- Takes the play out of the last gear stage that rolls a robot's forearm. It works beside a fixed wheel and presses on the pinion's opposite flanks.
- Datum: the fixed wheel's side face. That wheel has 119 teeth of module 1.25, and a ground hub, 45.96 mm in diameter, that stands 14 mm out of this face.
- The pinion has 17 teeth, lies 85 mm from the wheel's axis and runs 16 mm past the face.
- Eight M6 screws of class 12.9 on a 62 mm circle pass through the fixed wheel into the forearm, and can hold this part too. Their heads mustn't stand out beyond it.
- It alone carries one direction of torque: 150 N m at peak.
- Set once at assembly, to 0.01 mm of play at the tightest place of the turn. Runs in oil; 1,500 a year.

The mate fixes module 1.25 and 119 teeth. I make the wheel 15 mm wide, just inside the pinion's 16 mm.

A peak of 150 N m puts 150 / 0.0744 = 2.0 kN on the teeth. They are hobbed in 16MnCr5, case-hardened and ground, because 0.01 mm of play means nothing on flanks that run out by more.

The body is a dish. A 6 mm web takes the screws, and the 9 mm recess in front swallows their 6 mm heads. The 45.97 mm bore turns on the fixed hub, which centres the wheel while it is shifted. A plain 46 mm bore would be too loose: 0.04 mm over the 45.96 mm hub would let the wheel sit 0.02 mm off centre, and the play would then swing by about 0.04 mm in a turn, from 0.01 to 0.05 mm. So each bore is ground 0.005 to 0.01 mm over its own hub, and the two wheels stay together as a pair; the fit then adds only about 0.01 mm.

The 6.6 mm holes give the screws 0.3 mm all round, ample for a shift of a few hundredths. Friction then holds the setting: eight screws at 12 kN and 0.12 give 11.5 kN, against 150 / 0.031 = 4.8 kN.

The part in CadQuery (millimetres):

```python
"""Split wheel. Its axis is z; the fixed wheel's side face lies at z = 56, and the recess opens toward -z."""

from math import acos, cos, degrees, pi, radians, sin, tan
import cadquery as cq


def polar(radius, angle):
    return radius * cos(radians(angle)), radius * sin(radians(angle))


LEAD = 0.5  # lead-in chamfers
CLEAR = {6: 6.6}
BACKLASH = 0.04  # of the module, on each spur gear
MODULE, TEETH, START, END = 1.25, 119, 41, 56
# bore: ground 0.005 to 0.01 over its own hub, of 45.96
BORE, WEB = 45.97, 6
ROLL_BOLTS = (62, 8)  # bolt circle and count


def tip_d(module, teeth):
    return module * (teeth + 2)


def flank(module, teeth, radius, thin=BACKLASH):
    """Half the angle that an involute tooth fills at a radius."""
    base = module * teeth / 2 * cos(radians(20))
    involute = lambda a: tan(a) - a
    return degrees((pi / 2 - thin) / teeth + involute(radians(20)) - involute(acos(min(base / radius, 1))))


def tooth_gaps(m, z, start, end):
    """What the hob takes out of a blank; a tooth stands on +x."""
    root, tip = m * (z / 2 - 1.25), m * (z / 2 + 1.1)
    low, high = [[polar(r, way * (180 / z - flank(m, z, r))) for r in (root, (root + tip) / 2, tip)] for way in (-1, 1)]
    gap = (
        cq.Workplane("XY", origin=(0, 0, start))
        .moveTo(*low[0])
        .threePointArc(low[1], low[2])
        .threePointArc((tip, 0), high[2])
        .threePointArc(high[1], high[0])
        .close()
        .extrude(end - start)
        .val()
    )
    return cq.Workplane("XY").polarArray(0, 180 / z, 360, z).eachpoint(lambda place: gap.moved(place))


SEAT = END - WEB
OUTSIDE = tip_d(MODULE, TEETH)

# A turned blank, with a lead-in on every outer corner
blank = (
    cq.Workplane("XY", origin=(0, 0, START))
    .circle(OUTSIDE / 2)
    .circle(BORE / 2)
    .extrude(END - START)
    .faces("<Z")
    .workplane()
    .hole(OUTSIDE - 20, SEAT - START)
    .edges("%CIRCLE")
    .filter(lambda e: abs(e.Center().z - SEAT) > 0.01 or e.radius() < BORE)
    .chamfer(LEAD)
)

# Then its holes and its teeth
result = (
    blank.faces(">Z")
    .workplane(origin=(0, 0, END))
    .polarArray(ROLL_BOLTS[0] / 2, 0, 360, ROLL_BOLTS[1])
    .hole(CLEAR[6])
    .cut(tooth_gaps(MODULE, TEETH, START, END))
)
```
